On top of every transformer bushing a 12 mm copper stem comes out through a brass cap. We need the piece between that cap and the nut that holds it down.

Measure from the cap's top, a flat 44 mm across with sloping shoulders round it. The stem's M12 thread begins only 28 mm above this flat, and the stem ends at 103 mm. Above your part come the M12 nut, 18 mm across flats, then the customer's cable lug and a second nut.

Springs at the stem's lower end keep 2.8 kN in the whole stack, and your part must hand this on squarely to the cap. Crews ease the nut to let air out of the bushing, then tighten it again.

It stands in the rain for decades, next to copper and brass. Both voltages use the same piece: six per transformer, 600 a year.

Brass does not rust, sits well beside copper and brass in the wet, and turns quickly from bar. The seat is faced in a second set-up.

Height is set by the stem. The nut finds no thread below 28 mm, so a piece shorter than that would never be clamped. At 35 mm there are 7 mm of thread under the nut, enough to ease it and draw it down again, and 68 mm of stem remain above for nuts and lug.

The bore is 12.5 mm and slides over the stem. At 48 mm across, the body overhangs the cap's flat by 2 mm all round, so water running down it drips on the sloping shoulder and not at the joint. The top 10 mm taper to a 34 mm face, which sheds rain and still carries the whole nut.

Under the nut the pressure is 2,800/(π/4 × (18² − 12.5²)) = 21 MPa, which brass bears easily.

The part in build123d (millimetres):

```python
"""Bushing hood."""

from functools import cache
from build123d import *

HOOD_H = 35


def outline_of(points, mode=Mode.ADD):
    """Draws a polygon in the open sketch, whichever way round its points run."""
    area = sum(a[0] * b[1] - b[0] * a[1] for a, b in zip(points, [*points[1:], points[0]]))
    Polygon(*(points if area > 0 else points[::-1]), align=None, mode=mode)


def turned(profile):
    """A body of revolution about z from (radius, z) points."""
    with BuildPart() as part:
        with BuildSketch(Plane.XZ):
            outline_of(profile)
        revolve(axis=Axis.Z)
    return part.part


@cache
def make_bushing_hood():
    return turned([(6.25, 0), (24, 0), (24, HOOD_H - 10), (17, HOOD_H), (6.25, HOOD_H)])


result = make_bushing_hood()
```
